- Upper cover of a drone's left boom, streamlined, with a lift motor near each end.
- Datum: the front motor's axis where it crosses the boom's axis; distances aft / up, in mm.
- Motors: 89 mm across, at 0 and 1,160 aft. They stand from 8 below the boom's axis to 39 above it, go in from the top and turn in the open.
- Spar: 30 mm square, centred on the boom's axis between the motors.
- Lower skin: meets this one at axis height.
- Wing: crosses from about 490 to 830 aft. Its underside is 19 up at 562 and 23 up at 749, and is not square to the boom. Two posts and a plug rise into it.
- Load: air and rotor wash only; the spar carries the thrust.
- Sun, showers, -10 to +40 °C.
- 120 a year; no budget for matched moulds.

A cover 1.3 m long that carries only air loads suits vacuum forming. I form polycarbonate over a one-sided tool, to a 1.5 mm wall, then rout the edges and paint it white. The sides lean by 1.5° so that it lifts off the tool.

Between the motors the boom is 46 mm wide, which leaves 6.5 mm inside on each side of the spar. The ends swell into pods 112 mm wide. Each has a 95 mm opening, so the motor drops in and turns with 3 mm to spare all round.

Under the wing the back is formed up to 15 mm higher and then cut to the wing's underside, with a 0.7 mm gap. The extra height makes the cut edge close against the wing, and the opening lets posts and plug through. Because the wing isn't square to the boom, this cut makes the skin left-handed.

The model, in build123d:

```python
"""Left upper boom skin. Half of a boom with both pods. The upper half is cut to the wing's underside.

The origin lies on the boom's axis, 60 ahead of the front motor's axis: y runs aft, z up, so y here is the brief's distance aft plus 60.
"""

import math
from functools import cache
from typing import NamedTuple
from build123d import *

LEFT = 1
UPPER, LOWER = 1, -1
SHELL, SKIN = 1.5, 0.95  # walls of fuselage and booms; of wings and tail panels
BOND = 0.09
SKIRT, DRAFT, LIP = 4, 1.5, 0.5  # the tool's depth under the parting; its draft; the radius inside a trailing edge


class Panel(NamedTuple):
    """A lifting surface in its own frame: x along the span, y along the chord, z across it."""
    rows: tuple  # x, leading edge, trailing edge, thickness inside the skins
    camber: float
    wall: float
    length: float
    stations: tuple
    hinge: tuple = ()  # x and y of both ends of its control surface's hinge line


WING = Panel(((0, 0, 371, 52), (1460, 77, 338, 31)), 0.04, SKIN, 1460, (-40, 1500), ((740, 290), (1440, 283)))  # NACA 4414 to 4412
LEG = Panel(((0, 0, 145, 17.5), (278, 76, 152, 10)), 0, SHELL, 278.4, (-40, 320))
WING_AT, DIHEDRAL, INCIDENCE = (161, 528, 323), 1.2, 1.3
BOOM_X, BOOM_Z, BOOM_ROLL = 582, 298, 5
ROTOR_Y, POD_TIP, POD_HOLE = (60, 1220), 73, 95
POD = [(0, 3, -2, 2, 2.2), (8, 24, -16, 12, 2.4), (30, 44, -26, 20, 2.6), (73, 56, -32, 24, 2.8), (108, 48, -31, 26, 2.8), (135, 33, -28, 26, 2.8),
       (165, 26, -25, 25, 2.8), (205, 23, -23, 23, 2.8), (730, 23, -23, 23, 2.8)]
SADDLE = [(0, 0), (460, 0), (510, 3), (540, 11), (575, 15), (800, 14), (840, 10), (880, 2), (920, 0), (1300, 0)]  # y, rise of the boom's back under the wing
LEG_AT = (0, 462, -15)
MOTOR_PCD = 32
ESC = (35, 84, 19)
ESC_Y = 112
ESC_PLUG = (20, 14, 8, 8)  # width, length, thickness, and the height of its middle
WING_FRAME = Pos(WING_AT) * Rot(0, -DIHEDRAL, 0) * Rot(-INCIDENCE, 0, 0)
BOOM_FRAME = Pos(BOOM_X, 0, BOOM_Z) * Rot(0, BOOM_ROLL, 0)


def between(rows, at):
    """The row at any place, on curves that pass through the given rows and never overshoot them."""
    rates = [[(v - u) / (b[0] - a[0]) for u, v in zip(a, b)] for a, b in zip(rows, rows[1:])]
    slopes = [rates[0], *([2 * p * q / (p + q) if p * q > 0 else 0 for p, q in zip(a, b)] for a, b in zip(rates, rates[1:])), rates[-1]]
    k = max(0, min(len(rows) - 2, sum(r[0] <= at for r in rows) - 1))
    h = rows[k + 1][0] - rows[k][0]
    t = (at - rows[k][0]) / h
    return [(1 + 2 * t) * (1 - t) ** 2 * a + t * (1 - t) ** 2 * h * p + t * t * (3 - 2 * t) * b + t * t * (t - 1) * h * q
            for a, b, p, q in zip(rows[k], rows[k + 1], slopes[k], slopes[k + 1])]


def curve(points, ways=None):
    return Edge.make_spline([Vector(p) for p in points], ways, parameters=list(range(len(points))), scale=False)


def end_way(points):
    """The direction in which a curve through the points ends."""
    a, b, c = map(Vector, points[-3:])
    return (a - b * 4 + c * 3) / 2


def closed(edges, *corners):
    """A face bounded by the edges, and by straight lines from their end through the corners to their start."""
    path = [edges[-1] @ 1, *map(Vector, corners), edges[0] @ 0]
    return Face(Wire(edges + [Edge.make_line(a, b) for a, b in zip(path, path[1:]) if (a - b).length > 1e-6]))


def lofted(sections):
    with BuildPart() as body:
        loft(sections)
    return body.part


def handed(part, side):
    return part if side == LEFT else mirror(part, Plane.YZ, mode=Mode.PRIVATE)


def blunt(rows, at):
    """A row of a body with a round nose at 0."""
    return between([(math.sqrt(r[0] + 0.3), *r[1:]) for r in rows], math.sqrt(at + 0.3))[1:]


def boom_row(y):
    w, z0, z1, n = blunt(POD, min(y - ROTOR_Y[0], ROTOR_Y[1] - y) + POD_TIP)
    return y, w, z0, z1 + between(SADDLE, y)[1], n


def inset(row_at, y, wall, slide=True):
    """The row one wall further in. With slide it moves along the body too, which keeps the wall even at a nose."""
    (_, w, z0, z1, n), a, b = row_at(y), row_at(y - 0.05), row_at(y + 0.05)
    rates = [(b[1] - a[1]) * 10, (a[2] - b[2]) * 10, (b[3] - a[3]) * 10]
    mean = sum(rates) / 3 * slide
    shift = wall * mean / math.hypot(1, mean)
    dw, d0, d1 = (wall * math.hypot(1, rate) - rate * shift for rate in rates)
    return y + shift, w - dw, z0 + d0, z1 - d1, n


def arch(half, high, n, at, past=0.0):
    """Half of a superellipse that leans in from its feet by the draft; at(u, v) places it. The feet may reach past the parting."""
    lean, points = math.tan(math.radians(DRAFT)), []
    for k in range(17):
        c, s = math.cos(k * math.pi / 16), abs(math.sin(k * math.pi / 16))
        r = (abs(c) ** n + s ** n) ** (-1 / n)
        points.append(((half - lean * high * r * s) * r * c, high * r * s))
    step = points[1][1] + 3 * past
    points[0], points[-1] = (half + past * lean, -past), (-half - past * lean, -past)
    return curve([at(u, v) for u, v in points], [Vector(at(-lean * step, rise)) - Vector(at(0, 0)) for rise in (step, -step)])


@cache
def boom_body(side, wall=0.0):
    """The upper or lower half of a boom's outer body, or with a wall the room in it."""
    front, rear = ROTOR_Y[0] - POD_TIP, ROTOR_Y[1] + POD_TIP
    steps = [0, 1.5, 5, 11, 20, 32, 47, 64, 82, 100, 118, 136, 156, 180, 210, 245, 285, 330, 368, 400, 430, 462, 495, 525, 550, 575, 600, 634]
    sections = []
    for y in [front + d for d in steps] + [rear - d for d in reversed(steps)]:
        y, w, z0, z1, n = inset(boom_row, y, wall)
        high = (z1 if side == UPPER else -z0) - BOND
        sections.append(closed([arch(w, high, n, lambda u, v: (u, y, side * (BOND + v)), min(SKIRT, high / 2) * bool(wall))]))
    return lofted(sections)


def ordinate(u, thickness, camber, side):
    """A NACA four-digit section of chord 1."""
    half = 5 * thickness * (0.2969 * math.sqrt(u) - 0.126 * u - 0.3516 * u ** 2 + 0.2843 * u ** 3 - 0.1036 * u ** 4)
    return camber * ((0.8 * u - u * u) / 0.16 if u < 0.4 else (0.2 + 0.8 * u - u * u) / 0.36) + side * half


def foil(x, lead, trail, thickness, camber, lip=LIP, swell=(0, 0)):
    """Points from the trailing edge along the underside, round the nose and back."""
    shares = [1 - math.cos(k * math.pi / 24) for k in range(13)]
    chord, path = trail - lead, [(u, LOWER) for u in shares[:0:-1]] + [(u, UPPER) for u in shares]
    rise = lambda u, side: side * (lip * u + swell[side == LOWER] * 2.6 * math.sqrt(u) * (1 - u))
    return [Vector(x, lead + u * chord, chord * ordinate(u, thickness, camber, side) + rise(u, side)) for u, side in path]


def grown(ring_at, x, wall, slide=True):
    """The section at x, one wall further out. With slide its points move along x too, which keeps the wall even at a tip."""
    ring, before, after, out = ring_at(x), ring_at(x - 0.05), ring_at(x + 0.05), []
    for k, p in enumerate(ring):
        normal = (after[k] - before[k]).cross(ring[min(k + 1, len(ring) - 1)] - ring[max(k - 1, 0)]).normalized()
        flat = Vector(0, normal.Y, normal.Z)
        out.append(p + (normal if slide else flat / flat.dot(flat)) * wall)
    return out


def outer_ring(panel, x, more=0.0):
    return grown(lambda x: panel_ring(panel, x), x, panel.wall + more, False)


def foil_face(ring):
    """A whole section with a round trailing edge."""
    k = len(ring) // 2
    nose, gap = (ring[k + 1] - ring[k - 1]) / 2, ring[-1] - ring[0]
    aft = ((ring[0] + ring[-1]) / 2 - ring[k]).normalized()
    nose -= aft * nose.dot(aft)
    return closed([curve(ring[:k + 1], [-end_way(ring[::-1]), nose]), curve(ring[k:], [nose, end_way(ring)]),
                   Edge.make_three_point_arc(ring[-1], ring[0] + gap / 2 + aft * gap.length / 2, ring[0])])


def panel_row(panel, x):
    """Leading edge, trailing edge and thickness over chord, inside the skins."""
    _, lead, trail, thickness = between(panel.rows, x)
    lead, trail = lead + panel.wall, trail - panel.wall - LIP
    return lead, trail, thickness / (trail - lead)


def panel_ring(panel, x):
    return foil(x, *panel_row(panel, x), panel.camber)


def saddle():
    """What the wing takes from the boom's back: its underside and a run-out behind it, as a face in the wing's frame."""
    ring = outer_ring(WING, BOOM_X - WING_AT[0] - 8, 0.7)
    under, up = ring[len(ring) // 2::-1], Vector(0, 0, 40)
    end = under[-1] + Vector(0, 10, 10)
    return closed([curve(under, [Vector(0, 0, under[1].Z - under[0].Z), end_way(under)]), Edge.make_tangent_arc(under[-1], (0, 1, 0), end)], end + up, under[0] + up)


def leg_outline(x, more):
    """The leg's outer section, a little larger, in the boom's plan."""
    return foil_face([Vector(p.Z, p.Y + LEG_AT[1]) for p in outer_ring(LEG, x, more)])


@cache
def boom_windows(face):
    with BuildSketch() as windows:
        with Locations(*[(0, y) for y in ROTOR_Y]):
            if face == UPPER:
                Circle(POD_HOLE / 2)
            else:  # these reach the motor's screws and drain the pod
                with PolarLocations(MOTOR_PCD / 2, 4, 45):
                    Circle(4.5)
        if face == LOWER:
            add(leg_outline(0, 0.5))
            with Locations((0, ROTOR_Y[0] + ESC_Y), (0, ROTOR_Y[1] - ESC_Y)):  # the controllers' fins lie open to the rotors' wash
                RectangleRounded(ESC[0] + 4, ESC[1] + 2 * ESC_PLUG[1] + 2, 2)
    return windows.sketch


face = UPPER
side = LEFT

with BuildPart() as skin:
    add(boom_body(face))
    add(boom_body(face, SHELL), mode=Mode.SUBTRACT)
    extrude(boom_windows(face), 60, both=True, mode=Mode.SUBTRACT)
    if face == UPPER:
        extrude(BOOM_FRAME.inverse() * WING_FRAME * saddle(), 45, both=True, mode=Mode.SUBTRACT)

result = handed(skin.part, side)
```
